- Carries the bend torque of a robot wrist from a reducer to the wrist housing.
- Datum: the bend axis and the wrist's middle plane; heights run along that axis.
- The reducer's output face is at 85.5 mm height, 76 mm across, with twelve M4 threads on a 57 mm circle. Its 35 mm input shaft ends 1 mm above that face.
- The reducer's fixed flange is 115 mm across, and its screw heads reach 77.5 mm height. Inside them its fixed body, 90 mm across, rises to 84.5 mm. The arm swings over both.
- The housing offers a flat pad, 46 x 30 mm, at 52 mm height, centred 96 mm from the axis. It has four M6 threads, 11 mm deep, 28 mm apart across the arm and 14 mm along it.
- On the wrist's other side, 62.5 mm from the middle plane, a ball bearing holds the housing on the bend axis.
- Worst torque 213 N m, when the motor's brake drops.
- Nothing may stand above 105 mm height.
- Light, as it rides at the end of the robot. Spatter and dust.
- 300 a year.

The part is a plate over the reducer with a foot that steps down past its flange. Cast in A356 from a plain pattern it needs little cutting, and at 300 a year that beats milling a block 45 mm high.

The plate lies from 78.5 to 96.5 mm height, 1 mm above the fixed screw heads. A relief 93 mm across passes 0.3 mm above the reducer's fixed body. A recess for the output face leaves 11 mm of metal, and a 38 mm pocket, 2 mm deeper, clears the input shaft. Twelve M4 hold it. At a friction of 0.15 each needs 213 / (12 x 0.15 x 0.0285) = 4.2 kN, about all that class 8.8 gives, so they must be class 10.9. These give 6.4 kN, which bare heads would press into the casting with 360 MPa, and A356 bears about 250. A hardened washer, 8 x 0.5 mm, under each head brings that to 240 MPa. The heads are sunk, and stand out by the washer's 0.5 mm.

The bearing on the other side keeps the housing on the axis, so the foot sees 213 / 0.096 = 2.2 kN. Four M6 at 9 kN hold 5.4 kN by friction. They sit in deep counterbores and clamp 21 mm of foot. A window of 36 x 21 mm lies between reducer seat and foot. Foot and reducer seat are milled in one set-up, because their difference in height must match the wrist.

CAD program (build123d, mm):

```python
"""Side arm."""

import math
from functools import cache
from build123d import *

def polar(radius, angle):
    return radius * math.cos(math.radians(angle)), radius * math.sin(math.radians(angle))


def ring(circle, count, start=0):
    """Places on a bolt circle."""
    return [polar(circle / 2, start + 360 * k / count) for k in range(count)]


def corners(x, y, centre=(0, 0)):
    """Four places, x and y to each side of a centre."""
    return [(centre[0] + i * x, centre[1] + j * y) for i, j in ((1, 1), (-1, 1), (-1, -1), (1, -1))]


def face(origin, normal, x=(1, 0, 0)):
    """A face that looks along normal; holes go into it and screws stand on it."""
    return Plane(origin, x, normal)


Z = Vector(0, 0, 1)
CLEAR = {3: 3.4, 4: 4.5, 5: 5.5, 6: 6.6, 8: 9, 10: 11, 12: 13.5, 16: 17.5, 20: 22}
STOCK = 3  # on the machined faces of castings
WAVE = {25: dict(od=115, flange=9, ring=ring(102, 12, 15), screw=4, body=90, depth=27.5, out=21, bore=29, shaft=35, face=76, bolts=ring(57, 12), nose=42, nose_bolts=ring(35.5, 6), end=33.5),
        20: dict(od=95, flange=8, ring=ring(84, 12, 15), screw=3, body=74, depth=25.5, out=19, bore=21, shaft=26, face=62, bolts=ring(46, 8, 22.5), nose=34, nose_bolts=ring(27.5, 6), end=31.5)}
BIG = WAVE[25]
J5_SEAT = 64.5
J5_OUT = J5_SEAT + BIG["out"]
OUT_PILOT = 0.7
SIDE_SEAT_Y = 52
SIDE_FOOT_AT = 96
SIDE_PAD_SIZE = (46, 30)
SIDE_ARM_UNDER, SIDE_ARM_TOP, SIDE_ARM_RELIEF, SIDE_ARM_SCREWS = J5_OUT - 7, J5_OUT + 11, BIG["body"] + 3, corners(14, 7, (0, SIDE_FOOT_AT))
SIDE_ARM_HALF, SIDE_WINDOW_AT, SIDE_ARM_WINDOW = [(52, 20), (31, 58, 30), (31, 84, 30), (24, 112, 8)], (0, 69), (36, 21)
DOWN = (Align.CENTER, Align.CENTER, Align.MAX)
CUT = Mode.SUBTRACT


def outline(points, *circles):
    """A closed sketch; a third number rounds its corner. circles (x, y, diameter) are added to it."""
    area = sum(a[0] * b[1] - a[1] * b[0] for a, b in zip(points, points[1:] + points[:1]))
    with BuildSketch() as sketch:
        Polygon(*[p[:2] for p in (points if area > 0 else points[::-1])], align=None)
        for p in points:
            if len(p) > 2:
                fillet(sketch.vertices().sort_by_distance((p[0], p[1], 0))[0], p[2])
        for x, y, d in circles:
            with Locations((x, y)):
                Circle(d / 2)
    return sketch.sketch


def oblong(size, radius, centre=(0, 0)):
    with BuildSketch() as sketch:
        with Locations(centre):
            RectangleRounded(size[0], size[1], radius)
    return sketch.sketch


def disc(d, centre=(0, 0)):
    with BuildSketch() as sketch:
        with Locations(centre):
            Circle(d / 2)
    return sketch.sketch


def slab(sketch, start, end, plane=Plane.XY, mode=Mode.ADD, edge=0, taper=0):
    """Extrudes a sketch from start to end along the plane's normal; edge rounds the rim at the end."""
    with BuildPart() as body:
        extrude(Pos(0, 0, start) * sketch, abs(end - start), dir=(0, 0, math.copysign(1, end - start)))
        if taper:
            draft(body.faces().filter_by(Plane.XY, reverse=True), Plane((0, 0, start), z_dir=(0, 0, end - start)), taper)
        if edge:
            fillet(body.faces().filter_by(Plane.XY).sort_by(Axis.Z)[-1 if end > start else 0].edges(), edge)
    add(plane.location * body.part, mode=mode)


def drill(plane, places, d, depth):
    with Locations(*seats(plane, places)):
        Cylinder(d / 2, depth, align=DOWN, mode=CUT)


def skim(plane, sketch):
    """Takes the stock off a cast face."""
    slab(sketch, 0, STOCK + 2, plane, CUT)


def seats(plane, places, lift=0):
    return [plane.location * Pos(x, y, lift) for x, y in places]


def level(z, up=1):
    """The face at z that looks up or down; places on it keep their x."""
    return face((0, 0, z), Z * up)


def mirrored(half):
    return half + [(-x, *rest) for x, *rest in half[::-1]]


@cache
def side_arm_casting():
    """The rough casting. z runs along the bend axis from the wrist's middle plane, and y toward the foot."""
    with BuildPart() as arm:
        slab(outline(mirrored(SIDE_ARM_HALF), (0, 0, BIG["od"])), SIDE_ARM_UNDER, SIDE_ARM_TOP, edge=4, taper=1.5)
        slab(oblong(SIDE_ARM_WINDOW, 8, SIDE_WINDOW_AT), SIDE_ARM_TOP, SIDE_ARM_UNDER, mode=CUT, taper=2)
        slab(oblong(SIDE_PAD_SIZE, 7, (0, SIDE_FOOT_AT)), SIDE_ARM_UNDER, SIDE_SEAT_Y - STOCK, taper=1.2)
    return arm.part


with BuildPart() as arm:
    add(side_arm_casting())
    skim(level(SIDE_SEAT_Y, -1), disc(300))
    under = level(SIDE_ARM_UNDER, -1)
    drill(under, [(0, 0)], SIDE_ARM_RELIEF, 7 - OUT_PILOT)
    drill(under, [(0, 0)], BIG["face"], 7)
    drill(under, [(0, 0)], BIG["shaft"] + 3, 9)
    for places, size, wide, floor in ((BIG["bolts"], 4, 8, SIDE_ARM_TOP - 4), (SIDE_ARM_SCREWS, 6, 11, SIDE_SEAT_Y + 21)):
        drill(level(SIDE_ARM_TOP), places, CLEAR[size], 50)
        drill(level(SIDE_ARM_TOP), places, wide, SIDE_ARM_TOP - floor)

result = arm.part
```
